Ten rows of magnets are glued round a motor's rotor core. They go on unmagnetised and must sit evenly while the glue cures. Design the strip that goes between two rows and sets their places; it stays in the rotor for life.

Datum: the core's surface, 106 mm in diameter, and the middle of the magnet rows.

- The gap between rows is 4.6 mm wide at the core, and the magnets' edges are 2.6 mm high.
- Two rings close the gap at its ends, 96 mm apart.
- The core has two radial holes in each gap, 2.5 mm wide and 3 mm deep, 30 mm either side of the middle.
- A band is wound over the magnets, 4 mm above the core.

The rotor turns at 1000 r/min and gets about as hot as the bearings, 97 °C. Yearly need: 50,000.

The strip must neither carry flux between the poles nor soften at 97 °C, so I mould it in PPS with 40% glass. The gate is at one end, which lays the fibres along the strip and helps to keep it straight.

It is 4.3 mm wide in the 4.6 mm gap: about 0.15 mm a side lets the magnets slide in, yet holds the rows evenly. It is 2.6 mm high, level with the magnets' edges and well below the band. At 95 mm it leaves 0.5 mm to each ring.

Two pegs, 2.4 mm thick and 60 mm apart, fix both place and direction. They are 2.5 mm long in 3 mm holes, so the strip seats on the core and not on its pegs.

The sides have 0.5° of draft, and the upper edges are chamfered to lead the magnets in.

The part in CadQuery (millimetres):

```python
"""Pole spacer. Two of them set a row of magnets on its pole while the glue cures."""

import cadquery as cq

LEAD = 0.5
PEG_D = 2.4
PEG_L = 2.5
BOBBIN_DRAFT = 0.5
MAGNET_EDGE_T = 2.6
SPACER_W = 4.3
SPACER_L = 95
SPACER_PEGS = 60

outline = cq.Sketch().rect(SPACER_L, SPACER_W).vertices().fillet(1)
pegs = (
    cq.Workplane("XY")
    .rarray(SPACER_PEGS, 1, 2, 1)
    .circle(PEG_D / 2)
    .extrude(-PEG_L)
)

spacer = (
    cq.Workplane("XY")
    .placeSketch(outline)
    .extrude(MAGNET_EDGE_T, taper=BOBBIN_DRAFT)
    .faces(">Z")
    .edges()
    .chamfer(LEAD)
    .union(pegs)
    .faces("<Z")
    .edges()
    .chamfer(0.3)
)

result = spacer
```
